Design the core of a driven wheel for a pallet robot.

- Datum: wheel axis, and the wheel's inner side face. Distances run outward.
- Hub: flat flange of 84 mm diameter at 36 mm, with a 40 mm spigot 4 mm high and twelve M6 threads on a 68 mm circle.
- The hub and its fixed bearing housing, also 84 mm in diameter, stand inside the wheel from 0 to 36 mm.
- Tread: polyurethane, 200 mm outside and 50 mm wide, cured directly onto the core.
- A 2 mm steel disc, 136 mm in diameter, lies under the screw heads on the outer side.
- Load: 3.3 kN radial; 120 Nm peak torque both ways; side scrub when turning on the spot.
- Indoors, dry. 200 a year.

The hub has to sit inside the wheel, so the core is a cup: a rim with its web near the outer side. The web runs from 36 to 44 mm and is 8 mm thick. The rim is 140 mm inside, 28 mm clear of the housing all round.

I make the rim 156 mm outside, which leaves 22 mm of polyurethane. Peak torque loads the bond with only 120 Nm / 78 mm = 1.5 kN over 24 500 mm², or 0.06 MPa. Side scrub is the harsher case, so two grooves, 9 mm wide and 2 mm deep, key the tread against sliding off. Under them 6 mm of rim remains.

A 40 mm recess, 5 mm deep, centres the core on the spigot with 1 mm left at the bottom. The 3 mm of web beyond it stays closed and keeps dirt out of the hub.

Cast iron bar turns cleanly and is stiff. At 200 a year I turn the whole shape and drill the screw holes in a jig.

The model, in build123d:

```python
"""Wheel core."""

import math
from build123d import *

WHEEL_W = 50
WHEEL_X = 405
CORE_D = 156
WHEEL_PCD = 68
WHEEL_SCREWS = 12
ARM_X = 365
ARM_T = 15
HUB_FACE = 61
WEB_THICK = 8
CLEAR = {3: 3.4, 4: 4.5, 5: 5.5, 6: 6.6, 8: 9, 10: 11}


def sin(a):
    return math.sin(math.radians(a))


def cos(a):
    return math.cos(math.radians(a))


def ring(pcd, count, start=0, at=(0, 0)):
    """The places on a bolt circle."""
    return [(at[0] + pcd / 2 * cos(start + k * 360 / count), at[1] + pcd / 2 * sin(start + k * 360 / count)) for k in range(count)]


def path(corners, closed=False, shift=0):
    """Lines and arcs through corners (x, y) or (x, y, radius), moved to their left by shift."""
    at, stops = [Vector(c[0], c[1]) for c in corners], []
    for k, (p, c) in enumerate(zip(at, corners)):
        before, after = (p - at[k - 1]).normalized(), (at[(k + 1) % len(at)] - p).normalized()
        if not closed and k in (0, len(at) - 1):
            before = after = after if k == 0 else before
        left = [Vector(-v.Y, v.X) for v in (before, after)]
        turn, middle = math.atan2(before.cross(after).Z, before.dot(after)), (left[0] + left[1]).normalized()
        if len(c) > 2 and c[2]:
            run, sag = c[2] * math.tan(abs(turn) / 2), math.copysign(c[2] * (1 / math.cos(turn / 2) - 1), turn)
            stops.append([p - before * run + left[0] * shift, p + middle * (sag + shift), p + after * run + left[1] * shift])
        else:
            stops.append([p + middle * (shift / math.cos(turn / 2))])
    edges = []
    for stop, following in zip(stops, stops[1:] + stops[:1] * closed):
        if len(stop) == 3:
            edges.append(Edge.make_three_point_arc(*stop))
        if (following[0] - stop[-1]).length > 1e-6:
            edges.append(Edge.make_line(stop[-1], following[0]))
    return edges


def face_up(edges):
    face = Face(Wire(edges))
    return face if face.normal_at().Z > 0 else -face


def outline(corners, shift=0):
    """The face inside corners (x, y) or (x, y, radius); listed anticlockwise, shift makes it smaller."""
    return face_up(path(corners, True, shift))


def pins(points, d, depth, plane=Plane.XY):
    """Round bars from the plane, along its normal if depth is positive: holes when subtracted."""
    return [Solid.make_cylinder(d / 2, abs(depth), Plane(plane.from_local_coords((x, y, min(depth, 0))), plane.x_dir, plane.z_dir)) for x, y in points]


def turned(profile):
    """A round piece from its half section, given as (diameter, z)."""
    with BuildPart() as piece:
        with BuildSketch(Plane.XZ):
            add(outline([(p[0] / 2, *p[1:]) for p in profile]))
        revolve(axis=Axis.Z)
    return piece.part


WEB_Z = ARM_X + ARM_T + HUB_FACE - WHEEL_X
RIM_GROOVES, RIM_GROOVE_D = [(8, 17), (33, 42)], CORE_D - 4  # they key the tread
RIM = [(CORE_D, 0), *(p for a, b in RIM_GROOVES for p in ((CORE_D, a), (RIM_GROOVE_D, a), (RIM_GROOVE_D, b), (CORE_D, b))), (CORE_D, WHEEL_W)]
WHEEL_CORE = [(0, WEB_Z + 5), (40, WEB_Z + 5), (40, WEB_Z + 1), (42, WEB_Z), (140, WEB_Z), (140, 1), (142, 0), *RIM, (146, WHEEL_W), (142, WEB_Z + WEB_THICK), (0, WEB_Z + WEB_THICK)]

with BuildPart() as core:
    add(turned(WHEEL_CORE))
    add(pins(ring(WHEEL_PCD, WHEEL_SCREWS), CLEAR[6], WHEEL_W), mode=Mode.SUBTRACT)

result = core.part
```
